A small safety scanner stands on a flat steel plate whose top is 65 mm above the floor. It has to see over a brake on the same plate, and at present the brake's screw heads are exactly in its beam. Design what goes underneath.

From the plate's top:
- the brake's screw heads reach 70 mm;
- the scanner's beam lies 70 mm above the scanner's own base.

The beam must clear the heads by at least 8 mm. It must also stay below 160 mm from the floor, to find a person lying down. The scanner's base is 80 mm square with 8 mm corners. It has two M5 threads 84 mm apart on one diagonal, and its screws come up through the plate. It weighs 0.8 kg and must not rock or tilt. The place is dusty and sometimes wet. 20 a year.

The clearance asks for at least 8 mm, and the height limit allows less than 25 mm. Standard 10 mm plate gives a beam 10 mm above the screw heads and 145 mm above the floor.

One solid square supports the whole base, so the scanner cannot rock as it might on two loose sleeves. It has the scanner's own outline, 80 x 80 mm with 8 mm corners, and leaves no ledge for dirt.

It is laser-cut from S235. Two 5.5 mm holes on the diagonal let the scanner's own screws pass, so the spacer needs no fastening of its own. Tumbling takes off the burrs that would tilt the scanner, and zinc plating keeps the faces flat where thick paint might not.

The part in CadQuery (millimetres):

```python
"""Scanner spacer."""

import cadquery as cq

CLEAR = {3: 3.4, 4: 4.5, 5: 5.5, 6: 6.6, 8: 9, 10: 11, 12: 13.5}  # ISO 273, medium
SCANNER_HOLES = 84
SCANNER_W = 80
SCANNER_SPACER = 10  # lifts its beam over the screw brake and that one's screws

result = (
    cq.Workplane("XY")
    .box(SCANNER_W, SCANNER_W, SCANNER_SPACER, centered=(True, True, False))
    .edges("|Z")
    .fillet(8)
    .faces(">Z")
    .workplane(origin=(0, 0, SCANNER_SPACER))
    .polarArray(SCANNER_HOLES / 2, 45, 360, 2)
    .hole(CLEAR[5])
)
```
